- Two of these, one 24 mm above the other, form a parallelogram that carries a mower's cutter and keeps it level.
- Origin: the chassis pivot. The cutter's pivot is 100 mm away.
- Both pivots are ground steel pins of 5.96 mm between cheeks 40.6 mm apart.
- Swing: 13° either way from level.
- A coil spring, 12 mm inside, pushes up on the lower arm 35 mm from the chassis pivot with about 12 N, and must not slip off.
- The cutter may tilt by no more than 0.5° through play.
- If the cutter strikes a root, one arm sees up to 760 N along its length. Lifting the cutter from one side twists the pair with 1.1 N m.
- Dry, inside a sealed chassis.
- 40,000 a year; upper and lower should be the same piece.

Play is the hard limit here. Four joints with 0.04 mm each, over 24 mm of spacing, tilt the cutter by 0.16 / 24 rad, or 0.4°. Moulded holes can't be relied on for that, so both eyes are cored small and then reamed to 6 mm in one jig, which also keeps them parallel.

The arm is PA6-GF30, stiff and good against a steel pin. It is 40 mm wide, which leaves 0.3 at each cheek. A 4 mm web joins the eyes: 760 N over 4 × 40 mm gives 4.8 MPa, and the pin's pressure is 760 / (6 × 40) = 3.2 MPa. If one arm took all the twist, the web would see 3 × 1100 / (40 × 4²) = 5 MPa.

A rib stiffens the web's upper side. Below it, 35 mm from the pivot, a tongue 10 mm long enters the spring and keeps it from slipping off. The upper arm carries the same tongue unused, which saves a second mould.

The part in CadQuery (millimetres):

```python
"""Lift arm."""

import math
import cadquery as cq

DRAFT = 1

ARM_LONG = 100
ARM_WIDE = 40
PIN_D = 6
SPRING_ARM = 35


def lean(height, angle=DRAFT):
    return abs(height) * math.tan(math.radians(angle))


# The eyes lie along Z; +Y is up in the mower.
half = ARM_WIDE / 2
arm_eyes = [(0, 0), (ARM_LONG, 0)]

bosses = (
    cq.Workplane("XY")
    .pushPoints(arm_eyes)
    .circle(11.2 / 2 + lean(half))
    .extrude(half, taper=DRAFT)
)
web = (
    cq.Workplane("XY")
    .center(ARM_LONG / 2, 0)
    .rect(ARM_LONG + 2 * lean(half, 0.6), 4 + 2 * lean(half, 0.6))
    .extrude(half, taper=0.6)
)

# a rib, and the spring's tongue
rib = (
    cq.Workplane("XY")
    .center(ARM_LONG / 2, 4.2 / 2)
    .rect(ARM_LONG - 2 * 3.5, 4.2)
    .extrude(1.4, taper=2)
)
tongue = (
    cq.Workplane("XY", origin=(SPRING_ARM, -7 / 2, 0))
    .placeSketch(cq.Sketch().rect(10, 7).vertices().fillet(1))
    .extrude(1.4, taper=2)
)

upper = web.union(bosses).union(rib).union(tongue)

holes = (
    cq.Workplane("XY")
    .workplane(offset=-half)
    .pushPoints(arm_eyes)
    .circle(PIN_D / 2)
    .extrude(ARM_WIDE)
)

result = upper.union(upper.mirror("XY")).cut(holes)
```
